Four fan-cooled rectifiers blow their air out through the back of a rack-mounted power shelf. This wall closes that back. All sizes in mm; x from the middle, y back from the front face, z up from the underside.
- Heat 500 W; expect 17 to 25 l/s of air, leaving mostly below z 70.
- At least 120 cm² open, and no opening may pass an 8 mm rod.
- It fits between side walls with inner faces at x ±216.8, under a roof with its underside at z 173.8.
- M4 screws enter from both sides at y 376, z 60 and 160.
- The tray floor (z 0.5 to 1.7) ends at y 386.5, the tray's side walls at y 366.
- An earthed 0 V bar reaches y 384.
- Outer face no further back than y 390.
- Quantity: 3,000 a year.

Airflow settles the face. I put 512 hexagons, 6.2 across flats, in a field from about z 8 to 70. Each opens 33 mm², so the total is 170 cm², and 25 l/s leaves at only 1.5 m/s. The webs are 1.3, just over the sheet's thickness, and the field itself is 68% open.

The sheet is 1.2 galvanised steel, turret-punched and folded. A cluster tool strikes 4 x 4 hexagons at once, so the field takes 32 strokes instead of 512.

Side flanges run forward to y 368, 2 behind the tray's side walls, and carry M4 threads in extruded collars. A top flange lies under the roof. The side flanges stop 3.6 below the wall's top and the top flange stops 3.6 short at each end, so the folds don't meet in the corners. Over the side flanges the wall is drawn 433.6 wide, which is the whole gap between the side walls and leaves no play. The drawing must call for that width at +0 / -0.4, so that the wall slides in and the screws close what is left. The model below doesn't have this tolerance yet, only the nominal width.

The outer face is at y 388. That leaves 2.8 to the 0 V bar, which is earthed like the wall.

CAD program (build123d, mm):

```python
"""Rear wall."""

from math import radians, tan
from build123d import *

SIDES = (-1, 1)
UP = (0, 0, 1)
HANGING = (Align.CENTER, Align.CENTER, Align.MAX)
CUT = Mode.SUBTRACT


def both(half, about=0):
    return about - half, about + half


T = 1.2
H = T / 2
COLLAR_H = 1.3
WALL = 218
DEPTH = 388
TOP = 175
INNER = WALL - T
STAKE_H = 0.5
TRAY_D = 366
HEX_AF, HEX_PITCH, HEX_COUNT, HEX_Z = 6.2, (13, 3.75), (32, 16), 11


def at(x, y, z, way=UP):
    return Location(Plane((x, y, z), z_dir=way))


def on_walls(x, spots, sides=SIDES):
    return [at(s * x, y, z, (s, 0, 0)) for s in sides for y, z in spots]


def lifted(places, by):
    return [p * Pos(0, 0, by) for p in places]


REAR_SCREWS = on_walls(WALL, [(376, 60), (376, 160)])


def strip(plane, line, start, end, t=T, tight=1):
    """Folded sheet: its middle line is drawn in the plane, and runs from start to end across it; tight is the inside radius over t."""
    way, points = sum(plane.z_dir), [Vector(p) for p in line]
    pen = points[0]
    with BuildPart() as folded:
        with BuildSketch(plane.offset(way * start)):
            with BuildLine():
                for before, corner, after in zip(points, points[1:], points[2:]):
                    back, on = (before - corner).normalized(), (after - corner).normalized()
                    setback = (tight + 0.5) * t / tan(radians(back.get_angle(on) / 2))
                    Line(pen, corner + back * setback)
                    TangentArc(corner + back * setback, corner + on * setback, tangent=-back)
                    pen = corner + on * setback
                Line(pen, points[-1])
            trace(line_width=t)
        extrude(amount=end - start, dir=plane.z_dir * way)
    return folded.part


def holes(places, d, reach=7):
    with Locations(*places):
        Cylinder(d / 2, 2 * reach, mode=CUT)


def collars(places, under, d=4, t=T):
    """Extruded and tapped holes, in a sheet whose far face lies so deep under the places."""
    with Locations(*lifted(places, -under)):
        Cylinder((d + t) / 2, COLLAR_H, align=HANGING)
    holes(lifted(places, -under), d, t + 1)


def honeycomb():
    """Middles of the rear vents, in x and z."""
    (px, pz), (nx, nz) = HEX_PITCH, HEX_COUNT
    return [((i - nx / 2 + 0.25 + j % 2 / 2) * px, HEX_Z + j * pz) for i in range(nx) for j in range(nz)]


x, y, z = INNER - H, DEPTH - H, TOP - T - H
with BuildSketch() as cell:
    RegularPolygon(HEX_AF / 2, 6, major_radius=False)
with BuildPart() as wall:
    add(strip(Plane.XY, [(-x, TRAY_D + 2), (-x, y), (x, y), (x, TRAY_D + 2)], STAKE_H, z - 3))
    add(strip(Plane.YZ, [(y, STAKE_H), (y, z), (y - 12, z)], *both(x - 3)))
    collars(REAR_SCREWS, 2 * T)
    with BuildSketch(Plane.XZ.offset(-DEPTH)):
        with Locations(*honeycomb()):
            add(cell.sketch)
    extrude(amount=T, mode=CUT)

result = wall.part
```
